- Completes the door's sealing frame along the floor, and again along the roof, of an outdoor electrical cabinet.
- Datum: the floor's (or roof's) outer face, and one end of the gap to be filled.
- The gap is 266 mm long, between two upright lips of 2 mm sheet. The frame's face must be flush all round.
- Floor and roof are 2 mm thick.
- The door presses a foam gasket on the frame from 3 to 2 mm. Its M4 screws should stand no more than 100 mm apart; the nearest ones on the uprights lie 10 mm beyond each end of the gap.
- At least 270 mm of the cabinet's 320 mm height must stay open.
- Spray and vibration.
- 400 a year.

Lips bent from the floor and roof would meet the upright ones at four open corners. A flat strip welded into the gap closes them, and its seams can be ground flush for the gasket.

The strip is 266 x 16 mm, of the same 2 mm sheet as the uprights, in DC01, which welds well. With the floor's thickness the frame is 18 mm deep here. That leaves 284 mm open between the two strips.

Two holes of 5.4 mm take clinch nuts for the door's screws, as a 2 mm sheet is too thin to tap for M4. They lie 83 and 183 mm from one end, which makes the steps between screws 93, 100 and 93 mm. Across the strip they sit in the middle, 8 mm from each edge, so the nuts stay clear of the weld. One shape serves floor and roof, turned over.

CAD program (CadQuery, mm):

```python
"""Cabinet lip. Joins the cabinet's upright lips along its floor or its roof; the seams are ground flush. z runs inward from the outer face of either. y = 0 is not an end of the gap, which runs from y = -138 to y = 128."""

import cadquery as cq

BOX_Y = (-160, 150)
BOX_T = 2
SIDE_LIP = 22
END_LIP = 18
CLINCH_D = 5.4
LIP_SCREW_YS = (-55, 45)
LIP_SCREW_IN = 10

lip = (
    cq.Workplane("YZ")
    .moveTo(BOX_Y[0] + SIDE_LIP, BOX_T)
    .lineTo(BOX_Y[1] - SIDE_LIP, BOX_T)
    .lineTo(BOX_Y[1] - SIDE_LIP, END_LIP)
    .lineTo(BOX_Y[0] + SIDE_LIP, END_LIP)
    .close()
    .pushPoints([(y, LIP_SCREW_IN) for y in LIP_SCREW_YS])
    .circle(CLINCH_D / 2)
    .extrude(-BOX_T)
)

result = lip
```
